An operator jogs a tensile tester up and down with two push buttons on its sloping console; a fault lamp and a power lamp sit with them. One plate holds all four, and lifts off with them for service.

Datum: the plate's middle on the slope. y runs up the slope.

- The console has a window behind the plate: x = ±62 mm, y = -32 to 43 mm, with M3 threads at x = ±75, y = ±40 mm.
- Buttons: 22 mm devices, bezel 32 mm, nut 30 mm over its corners.
- Lamps: 16 mm devices, bezel 19 mm, nut 22 mm over its corners.
- The nuts are behind the plate and must pass the window.
- To the right, from x = 109 mm, the console has a recess from y = -49 to 49 mm; the plate should line up with it. The console's left side is at x = -107 mm.
- It is touched all day, indoors.
- 150 a year.

The plate has to carry four devices through a window and look in line with the recess beside it. I cut it by laser from 1.21 mm DC01, tumble it because fingers meet its edges, and powder coat it black.

Its height of 98 mm equals the recess's. At 168 mm wide it laps the window by 22 mm on each side, which is where the four 3.4 mm screw holes meet the console's threads.

The 22.5 mm button holes are 80 mm apart, at y = -11 mm. That leaves 48 mm between the bezels, so a finger on one button doesn't touch the next. The 16.2 mm lamp holes are 40 mm higher, one above each button, with 14.5 mm between the bezels.

The window decides how far out the devices may go. The button nuts reach x = 55 and y = -26 mm, the lamp nuts y = 40 mm. All of them pass, so the plate comes off with its devices still fitted.

The model, in OpenSCAD:

```openscad
// Button plate.

$fn = 96;

PANEL = 1.21;
CLEAR_3 = 3.4;
SIDES = [-1, 1];
FIELD_S = 67;  // middle of button plate and recess, up the slope
FIELD_H = 98;  // height of button plate and recess, up the slope
KEYS_W = 168;
KEYS_PITCH = 80;
BUTTON_S = 56;
LAMP_S = 96;
DEVICE_HOLE = 22.5;
LAMP_HOLE = 16.2;

eps = 0.01;

function grid(w, h, x = 0, y = 0) = [for (s = SIDES, t = SIDES) [x + s * w / 2, y + t * h / 2]];

function pair(w, x = 0, y = 0) = [for (s = SIDES) [x + s * w / 2, y]];

module slab(w, h, z0, z1, r) {
    translate([0, 0, z0])
        linear_extrude(z1 - z0)
            offset(r = r)
                square([w - 2 * r, h - 2 * r], center = true);
}

module drill(places, d, depth) {
    for (p = places)
        translate([p[0], p[1], -depth - eps])
            cylinder(d = d, h = depth + 2 * eps);
}

KEY_HOLES = pair(KEYS_PITCH, y = BUTTON_S - FIELD_S);
LAMP_HOLES = pair(KEYS_PITCH, y = LAMP_S - FIELD_S);
KEYS_SCREWS = grid(KEYS_W - 18, FIELD_H - 18);

difference() {
    slab(KEYS_W, FIELD_H, -PANEL, 0, 1.5);
    drill(KEY_HOLES, DEVICE_HOLE, PANEL);
    drill(LAMP_HOLES, LAMP_HOLE, PANEL);
    drill(KEYS_SCREWS, CLEAR_3, PANEL);
}
```
